A rover's wheel turns on a bearing sleeve round a fixed axle. This part joins wheel, sleeve and gear motor shaft. Datum: the sleeve's end face, z outboard.

- Sleeve: bore 58 mm, flange 72 mm, six M3 threads on a 66 mm circle. The bearing's outer ring lies at z = -6.
- Fixed axle inside: 45 mm diameter, ends at z = -1. Its snap ring, 48.4 mm across, ends at z = -4.4.
- Motor shaft: 12 mm, up to z = 18, with a 4 mm key from z = 1 to 17 that stands 1.5 mm proud. It must get torque only.
- Wheel: its 10.5 mm web starts at z = 7, under a 3 mm plate. Both have a 20.3 mm bore and six holes for M4 x 20 on a 35 mm circle.
- Rubber plug: shuts the bore's outer end against sand. It reaches 3.5 mm in, under a 17 mm head.
- Loads: 20.2 N m peak, and 750 N at the tread, 95 mm inboard of the datum.
- Sand and dust; six a year.

The tread load bends the joint to the wheel with 750 N x 102 mm = 77 N m, about 1.5 kN in the worst M4 screw. The threads are only 7 mm long, so I take 7075-T6.

It is turned with spigot and bore in one chucking, which keeps the shaft's bore in line with the sleeve. A 57.94 mm spigot, 3 mm long, centres it in the sleeve. A 47 mm recess clears the fixed axle, and the spigot stops 1.4 mm short of the snap ring. The 4 mm rim takes six M3 screws into the sleeve.

Outboard, a 46 mm face backs the wheel's web and a 20 mm pilot centres web and plate. The bore is 12.1 mm, loose on the shaft, so that bending stays in the bearings. The broached keyway carries the torque: 20.2 N m at 6 mm radius is 3.4 kN, or 187 MPa on the key's flank.

The bore runs on to z = 22, so that the rubber plug ends 0.5 mm short of the shaft. The plug alone does not keep sand out: the keyway runs out beside it, and its head laps the keyway's corners by only 0.4 mm. It must be bedded in liquid gasket, which also fills the keyway's end.

The model, in CadQuery:

```python
"""Hub. Carries the wheel on the sleeve's end, bedded in liquid gasket; its bore is loose on the reducer's shaft, which gives it torque only. The sleeve's end face, the brief's datum, lies at z = 79 here."""

import cadquery as cq

CLEARANCE = {3: 3.4, 4: 4.5, 5: 5.5, 6: 6.6}
LEAD = 0.5  # lead-in chamfer
PLAY = 0.1

OUTPUT_D = 12
OUTPUT_KEY = (4, 16, 2.5, 1.8)
HUB_BEARING = (45, 58, 7)
SLEEVE_FLANGE = (72, 5)
HUB_START, HUB_FLANGE, HUB_RIM, HUB_FACE, HUB_END = 76, 79, 83, 86, 101
HUB_BORE, HUB_SCREW_R = OUTPUT_D + PLAY, 33
HUB_D = 46
HUB_PILOT = 20
HUB_BOLT_R = 17.5
HUB_BOLTS = 6

bore, recess, spigot, rim = HUB_BORE / 2, HUB_BEARING[0] / 2 + 1, HUB_BEARING[1] / 2 - 0.03, SLEEVE_FLANGE[0] / 2

# Half the section: radius and height
hub = (
    cq.Workplane("XZ")
    .polyline([
        (bore, HUB_FLANGE + LEAD), (bore + LEAD, HUB_FLANGE),
        (recess, HUB_FLANGE),
        (recess, HUB_START + LEAD), (recess + LEAD, HUB_START),
        (spigot - LEAD, HUB_START), (spigot, HUB_START + LEAD),
        (spigot, HUB_FLANGE),
        (rim, HUB_FLANGE),
        (rim, HUB_RIM),
        (HUB_D / 2, HUB_RIM),
        (HUB_D / 2, HUB_FACE - LEAD), (HUB_D / 2 - LEAD, HUB_FACE),
        (HUB_PILOT / 2, HUB_FACE),
        (HUB_PILOT / 2, HUB_END - LEAD), (HUB_PILOT / 2 - LEAD, HUB_END),
        (bore + LEAD, HUB_END), (bore, HUB_END - LEAD),
    ])
    .close()
    .revolve(360, (0, 0, 0), (0, 1, 0))
)

# Keyway
keyway = (
    cq.Workplane("XY", origin=(0, 0, HUB_START))
    .box(OUTPUT_D / 2 + OUTPUT_KEY[3], OUTPUT_KEY[0], HUB_END - HUB_START, centered=(False, True, False))
)
hub = hub.cut(keyway)

# Tapped holes for the wheel's bolts
hub = (
    hub.copyWorkplane(cq.Workplane("XY", origin=(0, 0, HUB_FACE)))
    .polarArray(HUB_BOLT_R, 0, 360, HUB_BOLTS)
    .hole(4)
)

# Clearance holes for the flange's screws
hub = (
    hub.copyWorkplane(cq.Workplane("XY", origin=(0, 0, HUB_RIM)))
    .polarArray(HUB_SCREW_R, 30, 360, HUB_BOLTS)
    .hole(CLEARANCE[3])
)

result = hub
```
